An encoder cover is screwed to the rear bracket of a servo motor. Its joint must keep out oil mist, dust and water jets (IP55) at up to 80 C. 50,000 are needed a year.

Positions are from the motor's axis.

- Both joint faces are 60 mm square with 37 mm flats; the inner corners have a 5.5 mm radius, the outer edges 1.5.
- Metal stops hold the faces 0.75 mm apart. They are 4.6 mm across, at (15, 26) and its three quarter turns.
- A round seat, 52 mm across, rises through the middle.
- Four screw heads, 5.5 mm across, stand 0.5 mm out of the bracket at (-14, 25.5) and its quarter turns.
- At +y the seal also shuts the open end of a cable bush, flush with the cover's mouth.
- It must not show outside the joint.

The stops fix the gap, so thickness alone sets the squeeze. At 1.0 mm the rubber is pressed by a quarter, whatever the screws' torque. NBR stands the oil and the 80 C.

The outline stays 0.5 mm inside the housing's. The centre hole is 52.6 mm, which leaves 0.3 mm a side. The stop holes are 4.8, which leaves 0.1 a side, so the stops place the gasket. Round each screw head runs a slot 6 mm wide, open to the centre hole. A closed hole of that width would just break into the centre hole.

Outside the slots 1.0 mm of rubber remains, and beside the stops 0.6. Such webs are too narrow for our steel-rule dies, so the gasket is compression moulded. It is flat and has no ribs. At +y it is 3.2 mm wide, where it covers the end of the cable bush.

Pressed rubber keeps its volume, and this sets the outline and the centre hole. At the inner corners the gap is 2.44 x 0.75 = 1.83 mm2. With an outline only 0.2 mm inside the housing's and a hole of 52.2 mm, 2.14 mm2 of rubber would lie there, and bulge up to 0.4 mm past the edge. With 0.5 and 52.6 it is 1.64 mm2, which has room even for a gasket 1.1 mm thick.

Along the flats the cover's wall is 1.6 mm thick and presses only the outer 1.1 mm of the rubber: 1.1 mm2 in a gap of 1.2. The rest lies free inside the cover. The end of the cable bush presses 2.3 mm, which spreads to 2.3 / 0.75 = 3.1. About half of that growth goes inward, and the 0.4 mm that goes outward stays within the 0.5.

The part in CadQuery (millimetres):

```python
"""Cover gasket."""

import math
import cadquery as cq

FRAME = 60
FLAT = 37  # width of each side between the corner reliefs
RELIEF_R = 5.5
EDGE_R = 1.5
INSET = 0.5  # room for the pressed rubber, which must not show outside the joint
TIE_BOLT_XY = (-14, 25.5)  # four, a quarter turn apart
TIE_SINK_D = 6
COVER_SCREW_XY = (15, 26)  # four, a quarter turn apart
BRACKET_SEAT_D = 52
GASKET_T = 1
COVER_STOP_D = 4.6  # milled with the mouth; the screws clamp through these, with the gasket squeezed by a quarter


def quartered(x, y):
    """A point and its three copies, a quarter turn apart."""
    return [(x, y), (-y, x), (-x, -y), (y, -x)]


def body(height, inset=0):
    """The outline that bracket and cover share, drawn in by inset and extruded."""
    frame = FRAME - 2 * inset
    flat = FLAT - 2 * inset
    reliefs = cq.selectors.BoxSelector(
        (-FLAT / 2 - 1, -FLAT / 2 - 1, -1), (FLAT / 2 + 1, FLAT / 2 + 1, height + 1)
    )
    return (
        cq.Workplane("XY")
        .rect(frame, flat)
        .extrude(height)
        .union(cq.Workplane("XY").rect(flat, frame).extrude(height))
        .edges("|Z")
        .edges(reliefs)
        .fillet(RELIEF_R + inset)
        .edges("|Z and (>X or <X or >Y or <Y)")
        .fillet(EDGE_R - inset)
    )


COVER_SCREWS = quartered(*COVER_SCREW_XY)

result = (
    body(GASKET_T, INSET)
    .faces(">Z")
    .workplane(origin=(0, 0, 0))
    .circle(BRACKET_SEAT_D / 2 + 0.3)  # the rubber spreads inward too
    .cutThruAll()
    .pushPoints(COVER_SCREWS)
    .circle(COVER_STOP_D / 2 + 0.1)
    .cutThruAll()
    .polarArray(math.hypot(*TIE_BOLT_XY) - 2, math.degrees(math.atan2(*TIE_BOLT_XY[::-1])), 360, 4)
    .slot2D(4 + TIE_SINK_D, TIE_SINK_D)  # round the heads of the tie bolts
    .cutThruAll()
)
```
